The hand of our wafer robot slides between wafers in a cassette, lifts one by its back and holds it by vacuum. Zero is the wrist's axis on the wrist disc's top face; x points forward.

The wafer is 200 mm across and 0.73 mm thick, centred at x = 192 mm; slots are at 6.35 mm pitch. Rated load is 0.25 kg there. At -50 kPa the grip must resist 6 N sideways, with friction of 0.3.

The wrist disc is 57 mm across. A 49 mm cap clamps from above with four M3 screws on a 38 mm circle from 45°. Two 3 mm m6 dowels stand 1.8 mm high on that circle at 67.5° and 202.5°, within 0.015 mm. Any hand must fit any wrist without teaching the robot again.

Vacuum arrives at the axis through a 4 × 1 mm O-ring. A strip 10 mm wide and 0.5 mm thick, bonded flush from below, closes the air way; its round ends are centred at x = 0 and 182 mm, and a 2.5 mm hole at x = 0 lets the vacuum in.

Quantity: 150 a year.

Thickness is the main choice. At 2 mm the blade leaves (6.35 − 0.73 − 2) / 2 = 1.8 mm above and below. Steel keeps it stiff: from the cap's edge, 2.45 N bends it by 2.45 × 167.5³ / (3 × 200,000 × 30) = 0.64 mm, and a bare wafer by 0.14 mm.

I choose stainless 420, cut by laser, milled, hardened, then ground flat on both faces. The plan tapers from the disc's 57 mm to 38 mm at the tip, 212 mm out, which saves weight where it bends the blade most.

A channel 4 mm wide and 1.2 mm deep runs along the underside. The strip's seat is 0.6 mm deep, leaving 0.1 mm for glue. A 2 mm hole leads up into a recess 30 mm square and 0.3 mm deep, where four pips support the wafer. Its 864 mm² at 50 kPa press with 43 N, so friction holds 13 N.

The dowel holes are ground after hardening, within 0.015 mm. Both round and 3 mm, they wouldn't let blades interchange: an m6 dowel can measure 3.008 mm, and the holes' spacing on blade and disc can differ by 0.015 mm. So both are 3.01 to 3.02 mm wide, and the one at 67.5° is a slot 3.5 mm long that points at the other; any blade goes on any wrist. From one blade to the next, the play of 0.018 mm at each dowel, and 0.015 mm between the two blades' holes, swing the recess under the wafer sideways by (0.018 + 0.018 + 0.015) × 210 / 35 = 0.3 mm at most. Nothing need be taught again, for a blade sets a wafer down with the same offset at which it picked it up.

The model, in CadQuery:

```python
"""Blade."""

import math
import cadquery as cq

CLEARANCE = {2: 2.2, 2.5: 2.9, 3: 3.4, 4: 4.5, 5: 5.5, 6: 6.6}
PIN = (3, 6)  # the blade's dowels: diameter and length
PIN_HOLE, PIN_SLOT = PIN[0] + 0.015, 3.5  # 3.01 to 3.02 wide, to clear an m6 dowel; the slot's length takes up the spacing
LINK_W = 57
HUB_CIRCLE = 38
BLADE_L = 212
BLADE_TIP_W = 38
BLADE_T = 2
BLADE_CORNER = 3
BLADE_PIN_ANGLES = (67.5, 202.5)  # two uneven dowels take the blade one way only
CHANNEL_W, CHANNEL_DEPTH, STRIP_W, STRIP_T, SUCTION_X = 4, 1.2, 10, 0.5, 182
BOND_LINE = 0.1  # the strip's epoxy cures with the blade on a surface plate, so that the strip ends flush and the blade seats flat on its disc
STRIP_SEAT = STRIP_T + BOND_LINE
CHUCK_X, CHUCK_SIZE, CHUCK_DEPTH, CHUCK_PIP, CHUCK_PIP_PITCH = 192, 30, 0.3, 3, 8


def polar(radius, angle):
    return radius * math.cos(math.radians(angle)), radius * math.sin(math.radians(angle))


def bolt_circle(d, count, start=0):
    return [polar(d / 2, start + 360 * k / count) for k in range(count)]


def drilled(points, d):
    return cq.Workplane("XY").pushPoints(points).circle(d / 2).extrude(BLADE_T)


CAP_SCREWS = bolt_circle(HUB_CIRCLE, 4, 45)
BLADE_PINS = [polar(HUB_CIRCLE / 2, a) for a in BLADE_PIN_ANGLES]


def blade_outline():
    """The hub's circle and the tip's two rounded corners, joined by tangent lines."""
    corner_x, corner_y = BLADE_L - BLADE_CORNER, BLADE_TIP_W / 2 - BLADE_CORNER
    lean = math.asin((LINK_W / 2 - BLADE_CORNER) / math.hypot(corner_x, corner_y)) - math.atan2(corner_y, corner_x)
    touch = 90 - math.degrees(lean)  # where the upper line meets both circles
    hub_x, hub_y = polar(LINK_W / 2, touch)
    end_x, end_y = polar(BLADE_CORNER, touch)
    mid_x, mid_y = polar(BLADE_CORNER, touch / 2)
    return (
        cq.Workplane("XY")
        .moveTo(hub_x, -hub_y)
        .lineTo(corner_x + end_x, -corner_y - end_y)
        .threePointArc((corner_x + mid_x, -corner_y - mid_y), (BLADE_L, -corner_y))
        .lineTo(BLADE_L, corner_y)
        .threePointArc((corner_x + mid_x, corner_y + mid_y), (corner_x + end_x, corner_y + end_y))
        .lineTo(hub_x, hub_y)
        .threePointArc((-LINK_W / 2, 0), (hub_x, -hub_y))
        .close()
    )


blade = blade_outline().extrude(BLADE_T)

for width, depth in ((STRIP_W + 0.1, STRIP_SEAT), (CHANNEL_W, CHANNEL_DEPTH)):  # the vacuum channel and the seat of its cover
    blade = blade.cut(cq.Workplane("XY").center(SUCTION_X / 2, 0).slot2D(SUCTION_X + width, width).extrude(depth))

# the wafer lies on the land and pips of this recess
chuck = cq.Workplane("XY", origin=(CHUCK_X, 0, BLADE_T))
pips = chuck.rarray(CHUCK_PIP_PITCH, CHUCK_PIP_PITCH, 2, 2).circle(CHUCK_PIP / 2).extrude(-CHUCK_DEPTH)
recess = chuck.rect(CHUCK_SIZE, CHUCK_SIZE).extrude(-CHUCK_DEPTH).edges("|Z").fillet(3).cut(pips)
blade = blade.cut(recess)

blade = blade.cut(drilled([(SUCTION_X, 0)], 2))
blade = blade.cut(drilled(CAP_SCREWS, CLEARANCE[3]))
blade = blade.cut(drilled(BLADE_PINS[1:], PIN_HOLE))

# the first dowel only clocks the blade, in a slot that points at the second
(x, y), (to_x, to_y) = BLADE_PINS
pin_slot = (
    cq.Workplane("XY")
    .center(x, y)
    .slot2D(PIN_SLOT, PIN_HOLE, math.degrees(math.atan2(to_y - y, to_x - x)))
    .extrude(BLADE_T)
)
blade = blade.cut(pin_slot)

result = blade
```
